Between connecting rod and slide of a 250 kN press we need a link that swings and also sets the die height over 40 mm. The datum is the centre of its ball joint.

Below, the slide has an 80 mm spherical cup, open at the top from 5 mm under the centre, with a 20 mm oil well. A ring over the ball lifts the slide; its bore is 58 mm up to 32 mm above the centre. The rod swings 7.3 degrees each way.

Above, the rod has an M52 x 3 thread, 132 mm long, in a hole 140 mm deep. Its mouth stands 75 to 115 mm above the centre, depending on the setting. A threaded pad locks the link there. The setter turns it with a spanner between ring and rod.

Force is 250 kN a stroke, 360 kN at worst. The ball runs in oil. Yearly need: 60.

All the press force passes the neck, which can't be thick. At 7.3 degrees a 44 mm neck comes within 2.7 mm of the ring's bore at its top edge; a 52 mm one would strike it. At worst the neck carries 360,000 / 1,520 = 237 N/mm², so I choose tempered 42CrMo4, turned from bar.

The ball is 79.9 mm, hardened and ground, with 0.1 mm of play for oil. A small flat at its bottom lies over the oil well.

The M52 x 3 thread runs from 79 to 202 mm. With the rod at its highest, 84 mm of full thread still hold, or 28 turns: 360,000 / (28 x π x 50 x 1.62) = 51 N/mm² on the flanks. At the lowest, the end stays 13 mm short of the hole's bottom.

A 46 mm hexagon lies between 42 and 70.5 mm. That is above the ring, and still 4.5 mm clear of the rod at its lowest.

CAD program (build123d, mm):

```python
"""Ball screw. The origin is the centre of the ball."""

from math import sqrt
from build123d import *

BALL_D = 80
BALL_PLAY = 0.1
BALL_THREAD = 52
BALL_THREAD_Z = 79
BALL_SCREW_L = 202
NECK_D, BALL_HEXAGON, HEXAGON_D, HEXAGON_Z = 44, 46, 53, (42, 70.5)
CUT = Mode.SUBTRACT


def lift(z):
    return Pos(0, 0, z)


def outline(corners):
    """A polygon of (u, v) or (u, v, radius)."""
    points = [c[:2] for c in corners]
    if sum(a[0] * b[1] - a[1] * b[0] for a, b in zip(points, points[1:] + points[:1])) < 0:
        points.reverse()
    with BuildSketch() as sketch:
        Polygon(*points, align=None)
        for u, v, r in (c for c in corners if len(c) == 3):
            fillet(sketch.vertices().sort_by_distance((u, v, 0))[0], r)
    return sketch.sketch


def prism(sketch, z0, z1, at=Location(), mode=Mode.ADD):
    extrude(at * lift(z0) * sketch, amount=z1 - z0, dir=Plane(at).z_dir, mode=mode)


def half_section(outside, inside=()):
    """Both run toward +z; without an inside, the piece is solid."""
    return [*outside, *[c for c in (inside or [(0, outside[0][1]), (0, outside[-1][1])])[::-1] if c not in outside]]


BALL_R, BALL_FLAT, NECK_BLEND, NECK_STEP = (BALL_D - BALL_PLAY) / 2, 1.5 - BALL_D / 2, 3, (HEXAGON_D - NECK_D) / 2
BALL_STEM = [(NECK_D / 2, 0), (NECK_D / 2, HEXAGON_Z[0], NECK_BLEND), (HEXAGON_D / 2, HEXAGON_Z[0] + NECK_STEP), (HEXAGON_D / 2, HEXAGON_Z[1] - NECK_STEP),
             (NECK_D / 2, HEXAGON_Z[1], NECK_BLEND), (NECK_D / 2, BALL_THREAD_Z - (BALL_THREAD - NECK_D) / 2, NECK_BLEND), (BALL_THREAD / 2, BALL_THREAD_Z),
             (BALL_THREAD / 2, BALL_SCREW_L - 2), (BALL_THREAD / 2 - 2, BALL_SCREW_L)]


def ball_screw_section():
    with BuildSketch() as section:
        Circle(BALL_R)
        add(outline([(0, BALL_FLAT), (BALL_D, BALL_FLAT), (BALL_D, BALL_D), (0, BALL_D)]), mode=Mode.INTERSECT)
        add(outline(half_section(BALL_STEM)))
        fillet(section.vertices().sort_by_distance((NECK_D / 2, sqrt(BALL_R**2 - NECK_D**2 / 4), 0))[0], NECK_BLEND)
    return section.sketch


with BuildSketch() as flats:
    Circle(BALL_D / 2)
    RegularPolygon(BALL_HEXAGON / 2, 6, major_radius=False, mode=CUT)
with BuildPart() as part:
    revolve(Rot(90, 0, 0) * ball_screw_section(), Axis.Z)
    prism(flats.sketch, *HEXAGON_Z, mode=CUT)

result = part.part
```
